Design the fixed block of an air-driven shaker conveyor. It holds the cylinders, valve and guides, and bolts into a press tool, behind the press's guard. Datum: underside, middle of the bolt pattern; x along the stroke, port end negative.

- Four M8 screws on 115 x 105 mm (x, y).
- On the axis at z 20: a 20 mm ram from the port end and a 32 mm piston from the far end, each behind an M35 x 1.5 gland. Stroke 25 mm.
- 10 mm guide rods in 13 mm bushes at y -26, z 28 and y 26, z 12.
- 6 mm trip rods in 13 mm glands, from the port end, at y 26, z 28.5 and y -26, z 11.5.
- Upright 14 mm valve sleeve at x -12. Throttle needle along y at x 1, z 28.
- Moving plates reach x -75.5 and 85.5; rails pass at z 40.5.

Air is at 6 bar. The far gland takes 2.1 kN at the end of each return. Oily exhaust must leave below. 600 a year.

Every bore here needs machining whatever the blank, so at 600 a year I mill the block from 6061 flat bar.

- It is 145 mm long, which leaves 3 mm to the port plate at its closest, and 40 high, 0.5 below the rails. Flanges 20 mm thick and 125 wide carry the M8 screws in counterbores. The 3 mm gap can crush a finger, so the conveyor may run only with the guard in place.
- The ram chamber stops at x -24.5 and the cylinder's floor recess at x 7. Valve and throttle stand in the 31.5 mm between.
- The wall over the 32 mm bore is 3 mm under the top groove: 0.6 MPa x 16 / 3 = 3.2 MPa.
- Air passages are drilled, some at a slope, from rooms they serve, so none needs a plug.
- The 6.6 mm hole for the trip rod at y 26 ends flat at x -5.5, 1.5 mm short of the throttle's M10 thread. An ordinary drill's point would reach 2 mm further and break into that thread, so I stop that drill at x -7.5 at full diameter, where its point ends at x -5.5, and finish the floor with a flat-bottomed drill. The same two tools make the trip hole at y -26.
- The valve and trip bores are widened at their ports with sloping flanks, so O-rings pass uncut.
- Grooves in the underside lead the exhaust to the rear edge.

The model, in CadQuery:

```python
"""Body."""

import math
import cadquery as cq


class Thread:
    def __init__(self, d, pitch, drill):
        self.d, self.pitch, self.drill = d, pitch, drill


class Slot:
    def __init__(self, width, depth):
        self.width, self.depth = width, depth


M10_FINE = Thread(10, 1, 9)
M15_FINE = Thread(15, 1, 14)
M22_FINE = Thread(22, 1, 21)
M35_FINE = Thread(35, 1.5, 33.5)
EDGE = 0.5  # broken edges and small lead-ins
CORD_DEPTH = 1.2
BODY_L, BODY_W, BODY_H = 145, 80, 40
BASE_W, FLANGE_H, FLANGE_CHAMFER, FLANGE_FILLET = 125, 20, 1, 1
BASE_HOLE_D, BASE_PITCH_X, BASE_PITCH_Y = 9, 115, 105
BASE_CBORE_D, BASE_CBORE_DEPTH = 14, 9  # for ISO 4762 M8
TOP_GROOVE, TOP_GROOVE_GAP = Slot(6, 1), 16  # the groove ends so far from the valve
END = BODY_L / 2
AXIS_Z = BODY_H / 2
ROD_Y, GUIDE_RISE, TRIP_RISE = 26, 8, 8.5
GUIDES = [(-ROD_Y, GUIDE_RISE), (ROD_Y, -GUIDE_RISE)]  # y and z from the axis: near rod, rear rod
TRIPS = [(ROD_Y, TRIP_RISE), (-ROD_Y, -TRIP_RISE)]  # forward trip, return trip
VALVE_X = -12
BREATHER_Z = 31  # the opening in the near side
SILENCER_D = 10
SILENCER_DEPTH = 6.5
SILENCER_PORT = 7
SILENCER_PORT_DEPTH = 11
GUIDE_ROOM = 11
BUSH_D = 13
BUSH_FLANGE_D = 16
BUSH_FLANGE_H = 1.5
BUSH_BORE_DEPTH = 19.5
GUIDE_WIPER_H = 3
BUSH_SEAT_D, BUSH_SEAT_DEPTH = BUSH_FLANGE_D, BUSH_FLANGE_H + GUIDE_WIPER_H
CHAMBER_D, CHAMBER_DEPTH = 24, 48
BORE_D, BORE_DEPTH = 32, 62.5  # the cylinder
GLAND_TAP, GLAND_DRILL, GLAND_DEPTH = 11, 13.3, 20.5
END_CAP_TAP, END_CAP_DRILL = 12, 19.5  # the breather opens into this wider part, clear of the piston seal
SEAL_LEAD = 30  # degrees of the lead-ins that seals pass
BORE_FLOOR_X = END - BORE_DEPTH
LIP_ROOM_D, LIP_ROOM_DEPTH = 25, 3  # in the cylinder's floor, for the piston's lip
POCKET_D, POCKET_DEPTH, POCKET_DROP = 12, 1.5, 9.5  # leads the air round the front buffer
TRIP_BORE = 13
TRIP_ROOM = 6.6
TRIP_TAP, TRIP_DRILL, TRIP_PORT_DEPTH, TRIP_BORE_DEPTH, TRIP_ROOM_DEPTH = 9.5, 11.5, 28, 36.5, 67
TRIP_PORT_X = TRIP_PORT_DEPTH - END
VALVE_BORE = 14
VALVE_FLOOR = 2.5
VALVE_ROOM_Z = 32.5
SUPPLY_Z = 12
PORT_PITCH = 7.5
WORK_Z = SUPPLY_Z + PORT_PITCH
VENT_Z = SUPPLY_Z + 2 * PORT_PITCH
UNDERCUT, UNDERCUT_W = 0.8, 3.5  # the bores are so much wider at each port, with sloping flanks, so that no O-ring is cut
UNDERCUT_FLANK = UNDERCUT / 2 / math.tan(math.radians(SEAL_LEAD))
CRESCENT_D, CRESCENT_SHIFT, CRESCENT_W = 13, 4, 3  # widens the vent port on one side until it opens into the throttle's bore
SPRING_VENT_D = 2.5
CAP_TAP = 6
CAP_SEAT_D = 25.5
THROTTLE_X, THROTTLE_Z = 1, AXIS_Z + GUIDE_RISE
THROTTLE_WELL_D, THROTTLE_WELL, THROTTLE_TAP, THROTTLE_DRILL, THROTTLE_BORE, THROTTLE_DEPTH = 13.5, 9, 18, 19.5, 7, 44
SEAT_D = 6
SEAT_L = 5
SEAT_DEPTH = THROTTLE_DEPTH + SEAT_L
EXHAUST_Y = -15
BASE_GROOVES = [(THROTTLE_X, EXHAUST_Y, Slot(8, 1.5)), (TRIP_PORT_X, -ROD_Y, Slot(8, 1.5)), (VALVE_X, 0, Slot(4, 1))]
MAIN_HOLE, PILOT_HOLE, RUN_UP = 3.3, 2.5, 4


def sloping(start, along, depth):
    return start - along * RUN_UP, along, PILOT_HOLE, depth + RUN_UP


def pilot_passage(y, slope, depth):
    """A hole that slopes outward from this place on the floor under the valve cap; it is drilled through the cap's opening."""
    along = cq.Vector(0, math.copysign(math.cos(math.radians(slope)), y), -math.sin(math.radians(slope)))
    return sloping(cq.Vector(VALVE_X, y, VALVE_ROOM_Z), along, depth)


def rod_passage(x, d, spot, slope, depth):
    """A hole from the wall of a bore on the axis toward the rod at this spot, so many degrees off +x; it is drilled through that bore's mouth."""
    outward = cq.Vector(0, *spot).normalized()
    along = cq.Vector(math.cos(math.radians(slope)), 0, 0) + outward * math.sin(math.radians(slope))
    return sloping(cq.Vector(x, 0, AXIS_Z) + outward * (d / 2), along, depth)


PASSAGES = [  # start, direction, diameter, depth
    ((-END + CHAMBER_DEPTH, 0, SUPPLY_Z), (1, 0, 0), MAIN_HOLE, 8),  # supply to the valve
    ((BORE_FLOOR_X - LIP_ROOM_DEPTH, 0, WORK_Z), (-1, 0, 0), MAIN_HOLE, 14),  # valve to the cylinder
    ((THROTTLE_X, BODY_W / 2 - SEAT_DEPTH, THROTTLE_Z), (0, -1, 0), MAIN_HOLE, 8),  # from the throttle
    ((THROTTLE_X, EXHAUST_Y, SILENCER_DEPTH), (0, 0, 1), PILOT_HOLE, THROTTLE_Z - SILENCER_DEPTH),  # and down to its silencer
    rod_passage(-51.5, CHAMBER_D, TRIPS[0], 50, 13),  # supply to the forward trip
    pilot_passage(M22_FINE.drill / 2, 22, 15),  # from the forward trip
    pilot_passage(-9.3, 55, 25.5),  # to the return trip
    ((TRIP_PORT_X, -ROD_Y, 0), (0, 0, 1), MAIN_HOLE, 7),  # from the return trip
    rod_passage(55.3, M35_FINE.drill, GUIDES[0], 147, 12),  # the back of the piston breathes through the near guide's hole and the side opening
]


def bore(at, along, outline):
    """A stepped hole; its outline is (diameter, depth) from the mouth."""
    at, along = cq.Vector(at), cq.Vector(along)
    across = along.cross(cq.Vector(0, 0, 1) if along.x else cq.Vector(1, 0, 0)).normalized()
    points = [(0, outline[0][1]), *[(d / 2, depth) for d, depth in outline], (0, outline[-1][1])]
    return (
        cq.Workplane(cq.Plane(at, across, across.cross(along)))
        .polyline(points)
        .close()
        .revolve(360, (0, 0, 0), (0, 1, 0))
    )


def mouth(d, size=EDGE, depth=0):
    return [(d + 2 * size, depth), (d, depth + size)]


def drill_point(d, depth, to_d=0.01):
    """The end of a drilled hole, with the cone of a 118 degree drill."""
    return [(d, depth), (to_d, depth + (d - to_d) / 2 / math.tan(math.radians(59)))]


def lead_in(from_d, depth, to_d):
    return [(from_d, depth), (to_d, depth + (from_d - to_d) / 2 / math.tan(math.radians(SEAL_LEAD)))]


def undercut(d, depth):
    near, far = depth - UNDERCUT_W / 2, depth + UNDERCUT_W / 2
    return [(d, near - UNDERCUT_FLANK), (d + UNDERCUT, near), (d + UNDERCUT, far), (d, far + UNDERCUT_FLANK)]


def tapped(thread, tap_depth, start=0):
    """A thread at its major diameter, ending on the tap drill's diameter."""
    return [(thread.d, start), (thread.d, tap_depth), (thread.drill, tap_depth)]


UP = (0, 0, 1)
DOWN = (0, 0, -1)
GLAND_MOUTH = [*tapped(M35_FINE, GLAND_TAP), *lead_in(M35_FINE.drill, GLAND_DRILL, BORE_D)]
END_CAP_MOUTH = [*tapped(M35_FINE, END_CAP_TAP), *lead_in(M35_FINE.drill, END_CAP_DRILL, BORE_D)]

flange = (
    cq.Workplane("XY")
    .box(BODY_L, BASE_W, FLANGE_H, centered=(True, True, False))
    .edges("|X and >Z")
    .chamfer(FLANGE_CHAMFER)
)
body = (
    flange.union(cq.Workplane("XY").box(BODY_L, BODY_W, BODY_H, centered=(True, True, False)))
    .edges("|X")
    .edges("<Z or >Z")
    .chamfer(EDGE)
)
body = (
    body.edges("|X")
    .filter(lambda e: abs(abs(e.Center().y) - BODY_W / 2) < 0.1 and abs(e.Center().z - FLANGE_H) < 0.1)
    .fillet(FLANGE_FILLET)
)
body = body.faces("|X").edges().chamfer(EDGE)
for x in (-BASE_PITCH_X / 2, BASE_PITCH_X / 2):
    for y in (-BASE_PITCH_Y / 2, BASE_PITCH_Y / 2):
        body = body.cut(bore((x, y, FLANGE_H), DOWN,
                             [*mouth(BASE_CBORE_D), (BASE_CBORE_D, BASE_CBORE_DEPTH), (BASE_HOLE_D, BASE_CBORE_DEPTH), (BASE_HOLE_D, FLANGE_H)]))
body = body.cut(
    cq.Workplane("XY", origin=(VALVE_X, 0, BODY_H))
    .rarray(2 * (TOP_GROOVE_GAP + END), 1, 2, 1)
    .slot2D(BODY_L, TOP_GROOVE.width)
    .extrude(-TOP_GROOVE.depth)
)

# Ram chamber and cylinder
body = body.cut(bore((-END, 0, AXIS_Z), (1, 0, 0), [*GLAND_MOUTH, (BORE_D, GLAND_DEPTH), (CHAMBER_D, GLAND_DEPTH), (CHAMBER_D, CHAMBER_DEPTH)]))
body = body.cut(bore((END, 0, AXIS_Z), (-1, 0, 0),
                     [*END_CAP_MOUTH, (BORE_D, BORE_DEPTH), (LIP_ROOM_D, BORE_DEPTH), (LIP_ROOM_D, BORE_DEPTH + LIP_ROOM_DEPTH)]))
body = body.cut(bore((BORE_FLOOR_X, 0, AXIS_Z - POCKET_DROP), (-1, 0, 0), [(POCKET_D, 0), (POCKET_D, POCKET_DEPTH)]))

# Guide holes, with a bored seat for a bush at each end
seat = [*mouth(BUSH_SEAT_D, 0.3), (BUSH_SEAT_D, BUSH_SEAT_DEPTH), *mouth(BUSH_D, 0.3, BUSH_SEAT_DEPTH), (BUSH_D, BUSH_BORE_DEPTH), (GUIDE_ROOM, BUSH_BORE_DEPTH)]
for y, rise in GUIDES:
    body = body.cut(bore((-END, y, AXIS_Z + rise), (1, 0, 0), seat + [(d, BODY_L - depth) for d, depth in reversed(seat)]))

# Trip valve bores; a flat-bottomed drill finishes their floors, since at y 26 an ordinary point would break into the throttle's thread
for y, rise in TRIPS:
    body = body.cut(bore((-END, y, AXIS_Z + rise), (1, 0, 0),
                         [*tapped(M15_FINE, TRIP_TAP), *lead_in(M15_FINE.drill, TRIP_DRILL, TRIP_BORE), *undercut(TRIP_BORE, TRIP_PORT_DEPTH),
                          (TRIP_BORE, TRIP_BORE_DEPTH), (TRIP_ROOM, TRIP_BORE_DEPTH), (TRIP_ROOM, TRIP_ROOM_DEPTH)]))

# Valve bore, and the vent of its spring room
room, floor = BODY_H - VALVE_ROOM_Z, BODY_H - VALVE_FLOOR
body = body.cut(bore((VALVE_X, 0, BODY_H), DOWN,
                     [(CAP_SEAT_D, 0), (CAP_SEAT_D, CORD_DEPTH), *tapped(M22_FINE, CAP_TAP, CORD_DEPTH), (M22_FINE.drill, room),
                      *lead_in(VALVE_BORE + UNDERCUT, room, VALVE_BORE), *[point for z in (VENT_Z, WORK_Z, SUPPLY_Z) for point in undercut(VALVE_BORE, BODY_H - z)],
                      (VALVE_BORE, floor), (SPRING_VENT_D, floor), (SPRING_VENT_D, BODY_H)]))
body = body.cut(cq.Workplane("XY", origin=(VALVE_X + CRESCENT_SHIFT, 0, VENT_Z)).cylinder(CRESCENT_W, CRESCENT_D / 2))

# Throttle bore, silencer pockets and the grooves in the base
body = body.cut(bore((THROTTLE_X, BODY_W / 2, THROTTLE_Z), (0, -1, 0),
                     [(THROTTLE_WELL_D, 0), (THROTTLE_WELL_D, THROTTLE_WELL), *tapped(M10_FINE, THROTTLE_TAP, THROTTLE_WELL),
                      *drill_point(M10_FINE.drill, THROTTLE_DRILL, THROTTLE_BORE), *drill_point(THROTTLE_BORE, THROTTLE_DEPTH, SEAT_D), (SEAT_D, SEAT_DEPTH)]))
pocket = [*mouth(SILENCER_D, 0.3), (SILENCER_D, SILENCER_DEPTH), (SILENCER_PORT, SILENCER_DEPTH), *drill_point(SILENCER_PORT, SILENCER_PORT_DEPTH)]
body = body.cut(bore((VALVE_X, -BODY_W / 2, BREATHER_Z), (0, 1, 0), pocket))
body = body.cut(bore((THROTTLE_X, EXHAUST_Y, 0), UP, pocket))
for x, y, groove in BASE_GROOVES:
    body = body.cut(
        cq.Workplane("XY", origin=(x, BASE_W / 2, 0))
        .slot2D(2 * (BASE_W / 2 - y) + groove.width, groove.width, 90)
        .extrude(groove.depth)
    )

for at, along, d, depth in PASSAGES:
    body = body.cut(bore(at, along, [(d, 0), *drill_point(d, depth)]))

result = body
```
